- Front cross-member of a robot's sliding bumper. It joins two side arms and backs a foam strip.
- The arms' inner faces are 477 mm apart.
- Foam: 480 × 54 mm, from 46 to 100 mm above the floor.
- Behind the bar, at 218 mm either side of centre and 75 mm above the floor, sit M6 screws that must be tightened from the front, through 18 mm holes in the foam.
- Depth available: 25 mm, because the lamp housing is close behind when the bumper is pushed in.
- Loads: 65 N anywhere in a normal stop. 1.36 kN against a flat wall if the brakes fail, taken at two points 436 mm apart, just inside the arms.
- 20 a year.

A flat strip would be far too limp: 52 mm of 1.52 mm sheet has a section modulus of about 20 mm³. Folding a 20 mm flange along each edge makes a channel of about 325 mm³ from the same sheet, with two bends and no tooling.

In a normal stop, 65 N at mid-length gives 7 N m and 22 MPa. Against a flat wall, 1.36 kN spread over the foam gives 680 N × (218 − 120) mm = 67 N m and some 205 MPa, about the sheet's yield. A narrow post at mid-length more than doubles that, and the bar would bend. I accept both, since they need failed brakes.

The bar is 477 mm long, to fit between the arms for welding. Two 18 mm holes let a driver through to the screws.

The part in build123d (millimetres):

```python
"""Bumper bar."""

from build123d import *

MEDIUM = 1.52
SIDES = (-1, 1)
ARM_X = 240
BAR_BOTTOM = 46
BAR_Y = -460
BAR_TOP = 100
BAR_DEPTH = 20
DRIVER_WAY = 18
PIN_X = 218
PIN_Z = 75
UP = (0, 0, 1)
AHEAD = (0, -1, 0)


def at(x, y, z, up=UP):
    """A place whose z points along up."""
    return Location(Plane((x, y, z), x_dir=(0, 1, 0) if abs(up[0]) > 0.5 else (1, 0, 0), z_dir=up))


def holes(places, diameter, depth):
    with Locations(*places):
        Hole(diameter / 2, depth)


def mitres(points):
    """For each point of a line, the shift that moves the line by 1 to its right."""
    normals = [Vector(b[1] - a[1], a[0] - b[0]).normalized() for a, b in zip(points, points[1:])]
    return [(m + n) / (1 + m.dot(n)) for m, n in zip(normals[:1] + normals, normals + normals[-1:])]


def strip(points, t, plane):
    """Section of a folded strip. One skin runs through the points, and the metal lies to its right."""
    near = [Vector(p) for p in points]
    far = [p + shift * t for p, shift in zip(near, mitres(points))]
    with BuildSketch(plane) as section:
        Polygon(*near, *far[::-1], align=None)
        for k in range(1, len(near) - 1):
            turns_right = (near[k] - near[k - 1]).cross(near[k + 1] - near[k]).Z < 0
            for corner, radius in ((near[k], 2 * t if turns_right else t), (far[k], t if turns_right else 2 * t)):
                fillet(section.vertices().sort_by_distance(corner)[0], radius)
    return section.sketch


low = BAR_BOTTOM + MEDIUM
with BuildPart() as bar:
    extrude(strip([(BAR_Y + BAR_DEPTH, low), (BAR_Y, low), (BAR_Y, BAR_TOP), (BAR_Y + BAR_DEPTH, BAR_TOP)], MEDIUM, Plane.YZ), amount=ARM_X - MEDIUM, both=True)
    holes([at(s * PIN_X, BAR_Y, PIN_Z, AHEAD) for s in SIDES], DRIVER_WAY, 2 * MEDIUM)  # lets the driver through to the pins' screws

result = bar.part
```
